Two of these carry the radiator of a diesel generator set, each between the thin brass bottom tank and a rubber mount 40 mm in diameter with an M8 thread 12 mm deep in its top; at 400 sets a year, 800 are needed. The tank is 62 mm wide with 1 mm walls and a radius of 12 mm along its bottom edges, and beads stand out of its sides from 22 mm above its floor. Measured along the tank from the mount's axis, a drain boss begins 92 mm toward the middle, and a hose neck with a 31 mm flange is centred 65 mm outward and 28 mm above the floor; in a 4 g jolt each mount takes half of 785 N, under a roof but in dust.

A rubber mount pressing straight on 1 mm brass could dent it, so the saddle has to spread 785 / 2 = 392 N. I bend it from 4 mm S235 to a U that fits the tank: 62 mm wide inside, with 12 mm bends, and soldered on. Over its length of 130 mm and the 38 mm of flat floor, the load comes to 392 / (130 × 38) = 0.08 MPa if it spreads evenly.

The legs rise 20 mm, which keeps them 2 mm below the beads and gives the press brake enough to hold. Lengthwise it is lopsided: 80 mm toward the middle, but only 50 mm outward, where it passes the hose neck's flange by 1.5 mm. At 65 mm it would run into it. Turned round, the same piece serves the other end.

The floor has no hole. An M8 stud is welded underneath, as a screw's head inside would press on the tank.

The model, in FreeCAD:

```python
"""Saddle."""

import math

import FreeCAD as App
import Part
from FreeCAD import Vector

TANK_W = 62
TANK_R = 12
SADDLE_T = 4
SADDLE_H = 20  # long enough to lie on the brake's die

Y0, Y1 = -80, 50


def line(x1, z1, x2, z2):
    return Part.LineSegment(Vector(x1, Y0, z1), Vector(x2, Y0, z2)).toShape()


def bend(side, r):
    """A quarter arc from the upright to the floor; side is -1 for left, 1 for right."""
    x, z = TANK_W / 2 - TANK_R, TANK_R
    d = r * math.sqrt(0.5)
    return Part.Arc(
        Vector(side * (x + r), Y0, z),
        Vector(side * (x + d), Y0, z - d),
        Vector(side * x, Y0, z - r),
    ).toShape()


half = TANK_W / 2 + SADDLE_T
inner = TANK_W / 2
flat = inner - TANK_R  # half the floor between the bends

# The section of a bent sheet
section = Part.Wire([
    line(-half, SADDLE_H, -half, TANK_R),
    bend(-1, TANK_R + SADDLE_T),
    line(-flat, -SADDLE_T, flat, -SADDLE_T),
    bend(1, TANK_R + SADDLE_T),
    line(half, TANK_R, half, SADDLE_H),
    line(half, SADDLE_H, inner, SADDLE_H),
    line(inner, SADDLE_H, inner, TANK_R),
    bend(1, TANK_R),
    line(flat, 0, -flat, 0),
    bend(-1, TANK_R),
    line(-inner, TANK_R, -inner, SADDLE_H),
    line(-inner, SADDLE_H, -half, SADDLE_H),
])

result = Part.Face(section).extrude(Vector(0, Y1 - Y0, 0))
Part.show(result)
```
